Two silver ribbons, 2.4 × 0.05 mm, need a former inside a sand-filled 36 kV fuse. Each must be about 2.1 m long from end to end of the winding, with most of that length free in sand on both faces. The ribbons run at up to 130 °C and must stay at least 5 mm from each other and from the tube round them, which has a 41 mm bore.

There is 507.5 mm of length for the former. On each end goes a cemented metal cap: 28 mm outside, 27.2 mm inside, 9.6 mm deep inside, with a 0.8 mm inner corner radius. The ribbons run from the caps on to the former without a step. A bare wire coil, 4.5 mm across, lies along the axis and needs 2 mm of sand all round.

Our kiln strays by 3% in size. Quantity: 20,000 a year.

A plain cylinder would keep one face of the ribbon on ceramic, so the core is a star: six ribs, 4 mm wide with round tips, on an 18 mm hub. Between tips the ribbon runs 12.9 mm straight through sand, out of 15 mm a span.

The length is 506 mm, nearly all there is, because length buys turns. At a pitch of 21 mm, 23 turns of 6 × 15 = 90 mm give 2.1 m. The two ribbons then lie 10.5 mm apart between centres. Their designer is asked for this pitch instead of 20 mm, and for holes 15 mm apart instead of 14.5, one to a span. Over the ribs the core is 29 mm, which leaves 6 mm to the tube.

The bore is 10 mm and keeps 2.7 mm of sand round the coil. Porcelain suits the heat, and one constant section can be extruded. The core is fired overlong and cut; then a 27 mm seat, 10 mm long, is ground at each end. A 0.5 mm chamfer all but clears the cap's corner. Ribs extruded to fire at 28 mm, flush with the caps, could come out 3% off and leave a 0.4 mm step at the cap's rim, where the ribbons may have none. So the ribs are extruded to fire at 29 mm, which is 28.1 mm at the least, then ground to 28 mm next to the caps, with a 10 mm ramp up to the fired size. At the most they fire at 29.9 mm, which still leaves 5.5 mm to the tube.

The model, in build123d:

```python
"""Star core."""

from math import hypot
from build123d import *

CORE_L, CORE_D, HUB_D, CORE_BORE = 506, 28, 18, 10
RIBS, RIB_W, RIB_ROOT_R = 6, 4, 1.5
RIB_D, RAMP_L = 29, 10  # as fired, 3% more or less; ground to CORE_D next to the caps, with a ramp up to the fired size
CORE_SEAT_D, CORE_SEAT_L, CORE_CHAMFER = 27, 10, 0.5  # ground, so that the caps go home and lie flush with the ribs


def star(length):
    """The extruded rod: round-tipped ribs on a hollow hub."""
    with BuildPart() as rod:
        with BuildSketch() as section:
            Circle(HUB_D / 2)
            with PolarLocations(0, RIBS // 2, angular_range=180):
                SlotOverall(RIB_D, RIB_W)
            fillet(section.vertices().filter_by(lambda v: hypot(v.X, v.Y) < HUB_D / 2 + 0.01 and abs(v.Y) > 0.01), RIB_ROOT_R)
            Circle(CORE_BORE / 2, mode=Mode.SUBTRACT)
        extrude(amount=length)
    return rod.part


def core_end():
    """(r, z) of the ground seat and ramp. The ramp's line is drawn twice as long, so that it runs out past the ribs."""
    seat = CORE_SEAT_D / 2
    return [(seat - CORE_CHAMFER, 0), (seat, CORE_CHAMFER), (seat, CORE_SEAT_L), (CORE_D / 2, CORE_SEAT_L),
            (RIB_D - CORE_D / 2, CORE_SEAT_L + 2 * RAMP_L)]


with BuildPart() as core:
    add(star(CORE_L))
    with BuildSketch(Plane.XZ):
        Polygon((CORE_D, 0), (CORE_D, CORE_SEAT_L), *reversed(core_end()), align=None)
        mirror(about=Plane.XZ.offset(-CORE_L / 2))
    revolve(axis=Axis.Z, mode=Mode.SUBTRACT)

result = core.part
```
